Inside a robot joint this part carries the motor's rotor at 3,030 rpm and drives the gear with up to 2.2 N m, while a 19 mm tube turns slowly through its middle. Positions run along the axis from the joint's centre, plus toward the brake. Ball bearings of 25 mm bore sit at −63 to −56 and 4.5 to 11.5 mm. The gear's cam, 25 mm bore, stands against a face at −45 with four M3 screws on a 36 mm circle. A 45 mm seal lip runs at −25.5. The rotor, 51 mm bore, fills −17.5 to −2.5. Brake washers between 18.7 and 22.3 are keyed by flats 23.65 mm apart, under an M25 × 0.5 nut. An encoder disc of 23 mm bore fills 25.65 to 29.65. The seal is fitted from the cam's end, the rotor from the other. 1,500 a year.

Clearance sets the sizes here, not strength: 2.2 N m puts under 1 MPa of shear on the 28 mm neck. The bore is 20.5 mm, which leaves 0.75 mm all round the tube.

I turn the shaft from C45 and grind the two bearing journals. C45 also lets the seal's track be induction hardened, as the lip rubs at π × 0.045 × 50.5 = 7 m/s. The track is then plunge-ground, since the fine spiral that turning leaves can pump grease past the lip.

The order of fitting shapes the outside. The cam's collar is 44 mm across, so the 45 mm seal passes over it and climbs a 1.5 mm ramp onto its track. Behind the 6 mm thick collar the shaft drops to 28 mm, which takes off some 64 g of spinning steel. The rotor comes from the other end, onto a 50.96 mm seat, and stops at a 54 mm shoulder.

Flats 23.4 mm apart drive the brake's washers and still leave 1.45 mm of wall. The last shoulder, at 25.65 mm, sets the encoder disc's height, so its place is held to 0.05 mm.

The model, in FreeCAD:

```python
"""Large motor shaft."""

import FreeCAD as App
import Part
from FreeCAD import Vector
import math

gear = (-61, -27)
cam = (-55, -45)
cam_circle = 36
cam_screw = 3
collar_d = 44
seal_d = 45
rotor_bore = 51
stack = (-17.5, -2.5)
bearing_w = 7
journal = 25
race_d = 28.8
shaft_bore = 20.5
flats = 23.4
disc_bore = 23
deck = 4.5
star_t = 2
clutch_spring = 2.2

SPRING_ROOM = 2.2
BEARING_LIP = 1.5
SHIM = 0.8
DISC_HUB = 4
READ_GAP = 1.75
NUT_HEIGHT = 2.5
NUT_TRAVEL = 0.85
FIT = 0.04
LEAD_IN = 0.4

# heights that follow from the sizes
front_bearing = cam[0] - 1 - bearing_w
spring = deck + bearing_w
boss = spring + SPRING_ROOM + BEARING_LIP
clutch = boss + 0.5 + SHIM  # on the spring seat lie three nested springs, washer, star, washer and nut
star = clutch + clutch_spring + SHIM
nut = star + star_t + SHIM
disc = nut + NUT_HEIGHT + NUT_TRAVEL
board = disc + DISC_HUB + READ_GAP


def circle_of(d, n, z=0):
    angles = [math.radians(180 / n + 360 * k / n) for k in range(n)]
    return [Vector(d / 2 * math.cos(a), d / 2 * math.sin(a), z) for a in angles]


def chamfered(steps):
    """(radius, z) along a turned contour, with its corners broken."""
    points, out = [Vector(d / 2, 0, z) for d, z, *_ in steps], []
    for k, (p, step) in enumerate(zip(points, steps)):
        if len(step) > 2:
            out += [p + (points[k + i] - p).normalize() * step[2] for i in (-1, 1)]
        else:
            out.append(p)
    return out


def spin(outside, inside):
    points = chamfered(outside) + chamfered(inside)[::-1]
    section = Part.Face(Part.makePolygon(points + points[:1]))
    return section.revolve(Vector(0, 0, 0), Vector(0, 0, 1), 360)


def motor_shaft_shape():
    front, back, d, seat, land = front_bearing, board - READ_GAP, journal, rotor_bore - FIT, gear[1] - 3
    shoulder, collar_end = rotor_bore + 3, cam[1] + 2 * cam_screw
    # (diameter, z[, chamfer]) rising
    outside = [
        (d - 0.6, front), (d, front + 0.3), (d, cam[1]),
        (collar_d, cam[1], 0.3), (collar_d, collar_end),
        (d + 3, collar_end), (d + 3, land),
        (collar_d, land), (seal_d, land + 1.5), (seal_d, stack[0] - 2),
        (shoulder, stack[0] - 2), (shoulder, stack[0]),
        (seat, stack[0]), (seat, stack[1], LEAD_IN),
        (race_d - 0.4, stack[1]), (race_d - 0.4, deck),
        (d, deck), (d, disc, 0.3),
        (disc_bore, disc), (disc_bore, back - 0.3), (disc_bore - 0.6, back),  # the last shoulder sets the disc's read gap
    ]
    return spin(outside, [(shaft_bore, front), (shaft_bore, back)])


def shaft_flats():
    """They drive the brake's two washers."""
    return [Part.makeBox(journal, 4, board - clutch, Vector(-journal / 2, y, clutch + 0.5))
            for y in (-flats / 2 - 4, flats / 2)]


def motor_shaft_holes():
    return [Part.makeCylinder(cam_screw / 2, 2 * cam_screw + 0.6, p)
            for p in circle_of(cam_circle, 4, cam[1] - 0.3)]


shaft = motor_shaft_shape()
shaft = shaft.cut(shaft_flats())
shaft = shaft.cut(motor_shaft_holes())

result = shaft.removeSplitter()
Part.show(result)
```
